This servo gear has a post in its way. Its 1.2 mm pin stands on a fixed post whose top is the running face; call that z=0 (mm). The post is 2.9 across down to z=−2.55 and 4.85 across below that.

Both mating gears turn on one axis, 7.2 away, with 20° teeth:

- The driver has 9 teeth, module 0.3, shift +0.4, from z=−4.25 to −2.35. The step is 4.22:1. Its own larger wheel lies just below z=−4.25.
- The driven wheel has 26 teeth, module 0.4, shift −0.25, from z=1.3 to 4.1. Below it, from z=−2.25, its hub reaches within 3.72 of our axis.

A fixed ceiling is at z=4.3. Stall torque is 52 mN m, at full speed about 740 rpm. The gear is greased and reverses constantly. Make 20,000 a year.

The wheel has to mesh well below the face that the gear runs on, so the gear becomes a bell over the post.

The step gives 38 teeth for the wheel; the upper centres give 2 × 7.2 / 0.4 − 26 = 10 for the pinion. The wheel's 1.5 mm face fits between the two obstacles, with 0.25 mm free on each side.

The drum is 6.9 mm outside and 5.3 inside at its mouth. That leaves 0.30 mm to the neighbour's hub, over 0.2 mm to the post, and a wall of about 0.8 mm. A 1 mm web closes it, just under the driven wheel.

The pinion passes on about 25 N (52 / 2, less some 5 % lost in the mesh) across the driven wheel's 2.8 mm face. The bore runs through web and pinion, 4.1 mm long, to steady the overhung wheel. It is reamed to 1.22 mm.

Acetal, moulded in one piece, suits the greased steel pin. The feed is through the bore, so the bell fills evenly.

The model, in CadQuery:

```python
"""Second gear. The wheel's lower face lies on z = 0, so the post's running face is at z = 4.
GEAR_2_Z, FAR_BOSS_Z and GEARS_TOP are heights above a level 6.05 below that running face."""

from math import acos, cos, hypot, pi, radians, sin, tan
import cadquery as cq

MESH_2 = dict(module=0.3, pinion=9, wheel=38, shifts=(0.4, 0.14), tips=(3.46, 12.06), roots=(2.18, 10.78), backlash=0.04)
MESH_3 = dict(module=0.4, pinion=10, wheel=26, shifts=(0.25, -0.25), tips=(4.88, 10.9), roots=(3.27, 9.32), backlash=0.03)
PRESSURE_ANGLE = 20
GEAR_2_Z, WHEEL_2_FACE = 2.05, 1.5
GEARS_TOP = 10.15
TOOTH_CHAMFER = 0.15
PIN_BORE = 1.22
BORE_LEAD = 0.3
DRUM_D, DRUM_BORE, DRUM_WEB = 6.9, 5.3, 1
FAR_BOSS_Z = 6.05


def polar(r, angle):
    return (r * cos(angle), r * sin(angle))


def teeth(mesh, wheel, facing=0):
    """Involute outline of a mesh's pinion, with a tooth at the angle facing, or of its wheel, with a gap there. The roots are fully round."""
    m, count = mesh["module"], mesh["wheel"] if wheel else mesh["pinion"]
    alpha, pitch = radians(PRESSURE_ANGLE), 2 * pi / count
    base, tip, root = m * count / 2 * cos(alpha), mesh["tips"][wheel] / 2, mesh["roots"][wheel] / 2
    thickness = m * (pi / 2 + 2 * mesh["shifts"][wheel] * tan(alpha)) - mesh["backlash"] / 2

    def slope(radius):
        return acos(min(1, base / radius))

    def half(radius):
        return thickness / (m * count) + tan(alpha) - alpha - tan(slope(radius)) + slope(radius)

    foot = root
    for _ in range(20):  # the flanks end where the root's round is tangent to them
        gap = pitch / 2 - half(foot)
        foot = (foot + root * cos(slope(foot) + gap) / (cos(slope(foot)) - sin(gap))) / 2
    flank = [base * hypot(1, tan(slope(foot)) * (1 - k / 4) + tan(slope(tip)) * k / 4) for k in range(5)]
    first = radians(facing) + 0.5 * wheel * pitch
    outline = cq.Workplane("XY").moveTo(*polar(foot, first - half(foot)))
    for k in range(count):
        middle = first + k * pitch
        rising = [polar(f, middle - half(f)) for f in flank]
        falling = [polar(f, middle + half(f)) for f in reversed(flank)]
        if foot < base:
            outline = outline.lineTo(*rising[0])
        outline = (
            outline.threePointArc(rising[1], rising[2])
            .threePointArc(rising[3], rising[4])
            .threePointArc(polar(tip, middle), falling[0])
            .threePointArc(falling[1], falling[2])
            .threePointArc(falling[3], falling[4])
        )
        if foot < base:
            outline = outline.lineTo(*polar(foot, middle + half(foot)))
        outline = outline.threePointArc(
            polar(root, middle + pitch / 2), polar(foot, middle + pitch - half(foot))
        )
    return outline.close()


def moulded_pinion(mesh, root, end, facing=0):
    """A mesh's pinion, from the height root to its free end, where the tips are chamfered to slide into mesh."""
    r, way = mesh["tips"][0] / 2, 1 if end > root else -1
    chamfer = (
        cq.Workplane("XZ")
        .polyline([
            (r - TOOTH_CHAMFER, end),
            (r + TOOTH_CHAMFER, end),
            (r + TOOTH_CHAMFER, end - 2 * way * TOOTH_CHAMFER),
        ])
        .close()
        .revolve(360, (0, 0, 0), (0, 1, 0))
    )
    return teeth(mesh, False, facing).extrude(end - root).translate((0, 0, root)).cut(chamfer)


def pin_bore(foot, top):
    """A gear's bore, with a lead-in at each end."""
    r = PIN_BORE / 2
    return (
        cq.Workplane("XZ")
        .polyline([
            (0, foot),
            (r + 0.12, foot),
            (r, foot + BORE_LEAD),
            (r, top - BORE_LEAD),
            (r + 0.12, top),
            (0, top),
        ])
        .close()
        .revolve(360, (0, 0, 0), (0, 1, 0))
    )


def make_second_gear():
    web, height = FAR_BOSS_Z - GEAR_2_Z, GEARS_TOP - GEAR_2_Z
    drum = cq.Workplane("XY").circle(DRUM_D / 2).extrude(web + DRUM_WEB, taper=1)
    drum_bore = cq.Workplane("XY").circle(DRUM_BORE / 2).extrude(web, taper=1)
    return (
        teeth(MESH_2, True, 180)
        .extrude(WHEEL_2_FACE)
        .union(drum)
        .cut(drum_bore)
        .union(moulded_pinion(MESH_3, web + DRUM_WEB, height, 180))
        .cut(pin_bore(web, height))
    )


result = make_second_gear()
```
